Background: a robot's upper arm swings until a steel dog reaches the end of a curved groove in the arm's hub. Each end of the groove needs something soft.

- Groove: 12 mm wide, 15.5 mm deep, on a radius of 61.5 mm, with half-round ends. It is cut in a casting.
- Dog: 10 mm wide with round ends. It reaches 8.5 mm into the groove, so its face stays 7 mm off the floor; the heads of its screws stay 2 mm off.
- A ring of screw heads passes 1.5 mm over the groove's mouth. Nothing may stand out.
- At the end of normal travel, the centre of the dog's round end is still 14 mm from the centre of the groove's end. There must be no contact yet.
- The drive can push with 610 N m in a runaway.
- Grease and some coolant may reach it.
- Two per robot, 600 a year, replaceable by the owner.

A half-round groove end suits a round piece, so the buffer is a length of 12 mm rubber cord standing on the groove's floor and bonded there. At the end of normal travel its side is 14 − 5 − 6 = 3 mm from the dog.

Its height is the one free size. The dog's face stays 7 mm off the floor, so the buffer has to stand well above that. At 13 mm it meets the dog over 6 mm of height, and its top stays 2.5 mm below the groove's mouth, which leaves room to bulge without rubbing on the screw heads that pass over it.

A runaway pushes with 610 / 0.0615 = 9.9 kN. No rubber of this size holds that; it softens the knock, then flattens, and the iron behind it stops the dog. After such a blow it is replaced. NBR stands the grease. Sawing cord to length needs no mould.

The model, in CadQuery:

```python
"""Shoulder buffer."""

import cadquery as cq

case = (123, 5, 25)  # bolt circle, thread, length
dog_w = 2 * case[1]
groove_w = dog_w + 2
BUFFER_HIGH = 13

cord = cq.Workplane("XY").circle(groove_w / 2).extrude(BUFFER_HIGH)

result = cord
```
